The carriage of a robot track has a 60 mm thick top plate, and under one side of it hang a load-bearing plate and a guide casting that need a screen against chips and hands. Take the top plate's near corner as datum, with depths from its upper face. Two M6 threads in its side edge lie 87 and 365 back from the corner, 48 down. Along the side edge the casting reaches from 301 down to 331, runs from 17 to 527 back from the corner and lies 30 in from the side edge.

Three leads, 12, 8 and 5 thick, must pass through 470 back and 162 down, in a rubber grommet for a 40 mm hole in 3 mm sheet. A fourth lead, 5 thick, crosses the side edge about 520 back and 200 down. Round the near end, a fixed cover runs past 98 in from the side edge. The screen travels at 1 m/s. The track runs inside the fence of the robot's cell. 60 a year.

It only screens, so it is one sheet folded once. The grommet's groove sets the gauge at 3 mm. S235, laser cut, suits 60 a year with no tool.

The long side runs 503 back from the corner, which leaves 13 mm of sheet behind the 40 mm hole. It starts 25 below the top plate's face and ends 355 down, so it hides the casting by 24 in height. At the back that length alone would leave the casting's last 24 bare, so the sheet's lowest 65 run on to 530 back, 3 past the casting's end. This strip starts 290 down, 11 above the casting; higher up, the fourth lead needs the room.

At the near end it turns in and reaches 61 in from the side edge. That covers the outer 31 of the casting's end and still leaves 37 to the fixed cover. The turned-in face stands 3 off the top plate's end, so the sheet seats on the side edge alone. Two 7 mm holes for M6 give a little room to set it. The fold also stiffens the near end. The screen is open below and beside the cover, so it wards off a chance touch but is no guard: the fence must keep people out while the track runs.

The part in build123d (millimetres):

```python
"""Far skirt."""

from itertools import accumulate, pairwise
from math import asin, cos, degrees, radians, sin
from typing import NamedTuple
from build123d import *

MEDIUM = 3
PITCH = {5: 0.8, 6: 1, 8: 1.25, 10: 1.5, 12: 1.75, 16: 2, 20: 2.5, 24: 3}  # ISO 261 coarse
CAR_X = 1185
DRIVE_X = 936
TOP_X0 = -487
TOP_X1 = 228
SKIRT_BOTTOM, SKIRT_SCREW_Z, SKIRT_SCREW_XS = 675, 982, [-415, -137, 141]
NEAR_SKIRT = dict(x0=TOP_X0, top=993, back=86)
FAR_SKIRT = dict(x0=-275, top=1005, back=64, strip=(-302, 65))  # the strip's far end and height: it hides the casting's end, below the fourth lead
GROMMET_HOLE = 40
GROMMET_Z = 868
LINK_PITCH = 100  # from here to PIVOTS: the cable chain that brings the leads; its moving end sets the grommet's place
LINK_H = 90
CHAIN_R = 175
LINK_BEND = 2 * degrees(asin(LINK_PITCH / 2 / CHAIN_R))  # from stop to stop
CHAIN_Y, TRAY_Z = 441, 226
TAIL_AT, HEAD_AT = Vector(-1265, CHAIN_Y, TRAY_Z + LINK_H / 2), Vector(968, CHAIN_Y, 973)  # the pivots of the fixed and the moving end
RESTING_LINKS, MOVING_LINKS = 11, 22  # those that never leave the tray, and the others
LIFT_AT = TAIL_AT + Vector(RESTING_LINKS * LINK_PITCH, 0, 0)
SHOULDER_R, SHOULDER_TURN = 220, 75  # the loop is two tight arcs with a flat one between them
BACK_R = ((HEAD_AT.Z - TAIL_AT.Z) / 2 - SHOULDER_R) / cos(radians(SHOULDER_TURN)) + SHOULDER_R
LOOP_ARCS = [(SHOULDER_R, SHOULDER_TURN), (BACK_R, 180 - 2 * SHOULDER_TURN), (SHOULDER_R, SHOULDER_TURN)]
LOOP_RUNS = list(accumulate((radius * radians(turn) for radius, turn in LOOP_ARCS), initial=0))


def link_runs(headings):
    return [LINK_PITCH * Vector(cos(radians(heading)), 0, sin(radians(heading))) for heading in headings]


def chain_bends(back):
    """The bend at each moving pivot with the carriage that far back. The links lie along the loop, and the pivots that are off their stops share what their polygon leaves over."""
    span = HEAD_AT - LIFT_AT - Vector(back, 0, 0)
    lying = (MOVING_LINKS * LINK_PITCH - LOOP_RUNS[-1] + span.X) / 2
    headings = [sum(max(0, min(turn, degrees(((k + 0.5) * LINK_PITCH - lying - run) / radius))) for (radius, turn), run in zip(LOOP_ARCS, LOOP_RUNS)) for k in range(MOVING_LINKS)]
    bends = [after - before for before, after in pairwise([0, *headings, 180])]
    for step in (0.2, 0.3, 0.5, 1, 1, 1):
        arms = list(accumulate(link_runs(accumulate(bends[:-1]))[::-1], initial=Vector()))[::-1]
        miss = arms[0] - span + Vector(0, sum(bends) - 180, 0)
        rates = [Vector(-radians(arm.Z), 1, radians(arm.X)) for arm in arms]
        frees = [bend * (LINK_BEND - bend) for bend in bends]
        a, b, c = (sum((rate * free * tuple(rate)[i] for rate, free in zip(rates, frees)), Vector()) for i in range(3))
        share = (b.cross(c) * miss.X + c.cross(a) * miss.Y + a.cross(b) * miss.Z) / a.dot(b.cross(c))
        bends = [bend - step * free * rate.dot(share) for rate, free, bend in zip(rates, frees, bends)]
    return bends


BENDS = chain_bends(0)[:-1]  # the last pivot is the moving end's
HEADINGS = list(accumulate([0] * RESTING_LINKS + BENDS))
PIVOTS = [*accumulate(link_runs(HEADINGS[:-1]), initial=TAIL_AT), HEAD_AT]
HEAD_EXIT = -25
UP = (0, 0, 1)
SIDES = (-1, 1)
ON = (Align.CENTER, Align.CENTER, Align.MIN)


class Holes(NamedTuple):
    """A pattern of like holes: their mouths, the way they run, and how they are finished."""

    spots: list
    along: tuple
    d: float
    depth: float
    kind: str = "plain"  # or tapped, reamed
    blind: bool = False
    head: tuple = ()  # counterbore: diameter, depth
    sink: float = 0  # diameter of a 90 degree countersink
    fine: float = 0  # pitch, if not coarse

    @property
    def pitch(self):
        return self.fine or PITCH[self.d]

    @property
    def drill(self):
        return {"plain": lambda: self.d, "tapped": lambda: round(self.d - self.pitch, 1), "reamed": lambda: round(self.d - 0.2, 1)}[self.kind]()

    @property
    def drilled(self):
        """Depth of the drill's full diameter."""
        return self.depth + (3 * self.pitch if self.kind == "tapped" else 2) * self.blind


def facing(spot, way):
    """The place at spot whose z points that way."""
    return Plane(spot, z_dir=way).location


def drill(*patterns):
    """Cuts hole patterns into the part that is being built."""
    for holes in patterns:
        with Locations(*(facing(spot, holes.along) for spot in holes.spots)):
            Cylinder(holes.d / 2, holes.depth, align=ON, mode=Mode.SUBTRACT)
            if holes.blind:
                Cylinder(holes.drill / 2, holes.drilled, align=ON, mode=Mode.SUBTRACT)
            if holes.head:
                Cylinder(holes.head[0] / 2, holes.head[1], align=ON, mode=Mode.SUBTRACT)
            if holes.sink:
                Cone(holes.sink / 2, holes.d / 2, (holes.sink - holes.d) / 2, align=ON, mode=Mode.SUBTRACT)


def folded(plane, t, *corners):
    """The section of a folded sheet whose middle runs through the corners."""
    with BuildSketch(plane) as section:
        with BuildLine():
            FilletPolyline(*corners, radius=1.5 * t)
        trace(line_width=t)
    return section.sketch


SKIRT_XS = {side: [x for x in SKIRT_SCREW_XS if x > skirt["x0"]] for side, skirt in zip(SIDES, (NEAR_SKIRT, FAR_SKIRT))}
EXIT_X = round(PIVOTS[-1].X) + HEAD_EXIT
GROMMET_XS = {-1: DRIVE_X, 1: EXIT_X}


def skirt(side, x0, top, back, strip=()):
    """Hangs from the top plate's edge and turns in round the carriage's near end. Its origin is that corner, at its lower edge."""
    mid = MEDIUM / 2
    with BuildPart() as sheet:
        section = folded(Plane.XY, MEDIUM, (x0 - TOP_X1, side * mid), (MEDIUM + mid, side * mid), (MEDIUM + mid, side * (MEDIUM - back)))
        extrude(section, amount=top - SKIRT_BOTTOM, dir=UP)
        if strip:  # the lower edge runs on
            with Locations((strip[0] - TOP_X1, side * mid, 0)):
                Box(x0 - strip[0], MEDIUM, strip[1], align=(Align.MIN, Align.CENTER, Align.MIN))
        drill(Holes([(x - TOP_X1, 0, SKIRT_SCREW_Z - SKIRT_BOTTOM) for x in SKIRT_XS[side]], (0, side, 0), 7, MEDIUM),
              Holes([(GROMMET_XS[side] - CAR_X - TOP_X1, 0, GROMMET_Z - SKIRT_BOTTOM)], (0, side, 0), GROMMET_HOLE, MEDIUM))
    return sheet.part


result = skirt(1, **FAR_SKIRT)
```
